- Seals the flat cover of a gas valve to its body.
- Datum: left front corner of the body's top; x right, y back. The joint face runs from x = 0 to 73 mm at the front and 71.8 mm at the back, and is 47 mm deep.
- Gas room: 30 mm bore at (38, 23), up to 50 mbar, tested at 150 mbar.
- Vented room: bore at (14, 34), where a moving rim 17.5 mm across passes through the joint. The gasket must never touch it.
- Five M3 screws at (32.5, 4.5), (64, 14), (57, 41), (32, 43) and (19, 19.5).
- The screwed-down joint is 0.8 mm high.
- Natural gas and air at up to 80 °C.
- One for each valve, 20,000 a year.

Gas must not pass from the 30 mm room to the outside or to the vented room beside it. I take 1 mm nitrile sheet, which stands natural gas and 80 °C. In the 0.8 mm joint it is squeezed by 20 %, enough to seal uneven cast faces.

The outline follows the joint face. The difficult place is the web between the two rooms. Squeezed rubber bulges sideways, so the hole round the moving rim is 21 mm, not 17.5. Centred on the rim, it would leave a web of only 0.9 mm. I shift it 0.9 mm away from the gas room: the web becomes 1.8 mm, and the rim still has 0.85 mm at the closest point.

The screw holes are 3.4 mm and keep at least 2.3 mm of rubber to the edge. A flat shape with webs this wide can be cut on a steel-rule die.

CAD program (CadQuery, mm):

```python
"""Gasket. The brief's datum, the left front corner, lies at x = 12, y = 0 here: take 12 mm off each x to get the brief's. z = 0 is the underside."""

from math import atan2, cos, degrees, radians, sin
import cadquery as cq

CLEAR3 = 3.4
RISER_X = -30
RISER_Y = 46
VALVE = cq.Vector(-56, 12, 155)
BODY_L = 85
BODY_W = 47
BODY_LEFT = 12
KNOB_AT = (50, 23)
STAT_AT = (RISER_X - VALVE.x, RISER_Y - VALVE.y)
DISC_D = 30
COVER_SCREWS = [(44.5, 4.5), (76, 14), (69, 41), (44, 43), (31, 19.5)]
GASKET_T = 1
GASKET_ROOM, GASKET_SHIFT = 21, 0.9  # hole round the closure's rim, with room for the rubber to bulge; set off from the sealing web
MESH = degrees(atan2(STAT_AT[1] - KNOB_AT[1], STAT_AT[0] - KNOB_AT[0]))


def polar(radius, angle, centre=(0, 0)):
    return centre[0] + radius * cos(radians(angle)), centre[1] + radius * sin(radians(angle))


COVER_OUTLINE = [(BODY_LEFT, 0), (BODY_L, 0), (BODY_L - 1.2, BODY_W), (BODY_LEFT, BODY_W)]
GASKET_HOLES = [(*KNOB_AT, DISC_D), (*polar(GASKET_SHIFT, MESH, STAT_AT), GASKET_ROOM), *[(*at, CLEAR3) for at in COVER_SCREWS]]

part = cq.Workplane("XY").polyline(COVER_OUTLINE).close()
for x, y, d in GASKET_HOLES:
    part = part.moveTo(x, y).circle(d / 2)

result = part.extrude(GASKET_T)
```
